On the arm of our demolition machine, a quick coupling joins the breaker's hose to the hose from the valves. It needs something to hold it and shield it from rubble falling from above.

Take the coupling's axis as datum. It runs parallel to the arm, 33 mm out from the arm's flat steel flank, which can carry your part. At the stud the flank reaches from 10 mm above the axis to 36 mm below it. The coupling has an M20 × 1.5 bulkhead stud, clamped by a nut 27 mm across flats. In front of the stud its body is up to 34 mm across and 123 mm long. A hand must get at it from below and from the outer side. Allow for a pull of 300 N along the hose. Quantity: 200 a year.

One bent sheet can be both panel and roof. I cut it by laser from 5 mm S235 and fold it once into an L, 66 mm wide, welded to the arm along one edge of the upright. The flank meets 46 mm of that edge. The roof passes 19 mm above the flank and hangs on the bend alone.

The upright is 71 mm high with a 21 mm hole for the stud. The roof reaches 120 mm forward and covers all but the last few millimetres of the coupling. Its underside lies 29 mm from the axis, 12 mm clear of the body, and it extends 16 mm past the body on the outer side. Below and outside it is open for the hand.

A 300 N pull, 33 mm from the weld, bends the upright with 9.9 N·m. Over the welded section, 46 × 5 mm, that is about 52 MPa, well below the 235 MPa at which S235 yields. The roof's front corners are rounded to 22 mm so that they don't catch hoses.

The part in CadQuery (millimetres):

```python
"""Coupling guard.

The origin lies on the coupling's axis, at the upright's back face. x runs forward along the axis and y points down, so the roof lies at negative y.
"""

import cadquery as cq

ARM2_OUT = 78
LEG_WEB_T = 5
COUPLING_Z = 72


def bend_radius(t):
    return 1.5 * t


COUPLING_GUARD = [(0, 37), (0, -34), (120, -34)]
INNER_FACE = [(120, -34 + LEG_WEB_T), (LEG_WEB_T, -34 + LEG_WEB_T), (LEG_WEB_T, 37)]

half = COUPLING_Z - ARM2_OUT / 2
radius = bend_radius(LEG_WEB_T)

result = (
    cq.Workplane("XY")
    .polyline(COUPLING_GUARD + INNER_FACE)
    .close()
    .extrude(half, both=True)
    # the bend, outside and inside
    .edges("|Z")
    .edges(cq.selectors.NearestToPointSelector((0, -34, 0)))
    .fillet(radius + LEG_WEB_T)
    .edges("|Z")
    .edges(cq.selectors.NearestToPointSelector((LEG_WEB_T, -34 + LEG_WEB_T, 0)))
    .fillet(radius)
    # the roof's front corners
    .faces(">X")
    .edges("|Y")
    .fillet(22)
    # the shaft's hole in the upright
    .cut(cq.Workplane("YZ").circle(21 / 2).extrude(LEG_WEB_T))
)
```
